Eight battery cells in a row, 15.8 kg and 411 mm long, must stay down in a 25.5 g upward shock, and gas from a venting cell must reach slots in the case's side walls, 435 mm apart inside. From the row's middle, with z = 0 on top of its two end plates, vent openings 26 mm across the row lie on the centre line at 51.5 pitch, under a soft 3 mm gasket whose base is at z -2. The plates take M5 screws at x ±210.5, y ±24, and creep apart by 0.6 mm in all as the cells age. Cable eyes leave 69 mm of width. Above, an insulating cover with its underside at z 34.5 needs three M4 standoffs, 7.1 across, at x 0 and ±154.5. The customer's volume calls for 8,000 a year.

One top-hat section can be both beam and duct. The shock load is 15.8 × 9.81 × 25.5 = 4.0 kN, spread along a 421 mm span, so the moment is 209 N m.

The hat is 22 high, 62 over its brims and 1.5 thick. At the middle standoff hole about 775 mm³ of section modulus remains, which gives 270 MPa. Ordinary deep-drawing sheet could yield at that; S355 does not. It is laser-cut, folded and powder-coated.

The hollow is 27 wide, enough for the 26 mm vents. The brims squeeze the gasket from 3 to 2 mm and seal the duct along both sides. At 433 long, the bar ends 1 mm from each wall.

The screws sit in 5.5 mm slots that are open at the bar's ends. The end plates can therefore creep outwards against friction alone.

The part in OpenSCAD (millimetres):

```openscad
// Hold-down bar. A top-hat beam whose brims hold a row down in a shock of 26 g, and whose hollow leads vent gas to the side walls.
//
// Its ends are forked, so that the end plates move out freely as the cells swell; z = 0 lies on them.

$fn = 96;

CLEARANCE_M5 = 5.5;
STANDOFF_D_M4 = 7.1;  // clinch standoffs
CELL_T = 50;
ROW_CELLS = 8;
SEPARATOR_T = 0.25;
PAD_GAP = 1.5;
CELL_PITCH = CELL_T + PAD_GAP;
GAP_XS = [for (k = [0 : ROW_CELLS - 2]) CELL_PITCH * (k + 1 - ROW_CELLS / 2)];
ROW_L = ROW_CELLS * CELL_PITCH - PAD_GAP + 2 * SEPARATOR_T;
PLATE_T = 10;
PLATE_X = (ROW_L + PLATE_T) / 2;
HOLD_W = 62;
HOLD_H = 22;
HOLD_T = 1.5;
HOLD_L = 433;
HOLD_R = 2.5;
HOLD_CORNER_R = 1.5;
DUCT_W = 27;
HOLD_SCREW_SPAN = 48;
FORK_PLAY = 0.25;
GUARD_SCREW_XS = [for (k = [0 : 3 : ROW_CELLS - 2]) GAP_XS[k]];
eps = 0.01;

// All that lies below one face of the sheet: a duct of width w up to top, on a wide foot up to brim
module below(w, top, brim, top_r, foot_r) {
    offset(r = -foot_r) offset(delta = foot_r)
        offset(r = top_r) offset(delta = -top_r)
            union() {
                translate([-w / 2, brim - HOLD_H]) square([w, top - brim + HOLD_H]);
                translate([-HOLD_W, brim - HOLD_H]) square([2 * HOLD_W, HOLD_H]);
            }
}

// The section of the bent sheet, with brims that run on past the bar's sides
module bent_section() {
    difference() {
        below(DUCT_W + 2 * HOLD_T, HOLD_H, HOLD_T, HOLD_R + HOLD_T, HOLD_R);
        below(DUCT_W, HOLD_H - HOLD_T, 0, HOLD_R, HOLD_R + HOLD_T);
    }
}

// The bar's outline from above, with its forks and guard screw holes
module plan() {
    difference() {
        offset(r = HOLD_CORNER_R)
            square([HOLD_L - 2 * HOLD_CORNER_R, HOLD_W - 2 * HOLD_CORNER_R], center = true);
        for (sx = [-1, 1], sy = [-1, 1])
            hull()
                for (x = [PLATE_X - FORK_PLAY, HOLD_L - PLATE_X + FORK_PLAY])
                    translate([sx * x, sy * HOLD_SCREW_SPAN / 2]) circle(d = CLEARANCE_M5);
        for (x = GUARD_SCREW_XS)
            translate([x, 0]) circle(d = STANDOFF_D_M4);
    }
}

intersection() {
    rotate([90, 0, 90])
        linear_extrude(HOLD_L + 2 * eps, center = true) bent_section();
    translate([0, 0, -eps])
        linear_extrude(HOLD_H + 2 * eps) plan();
}
```
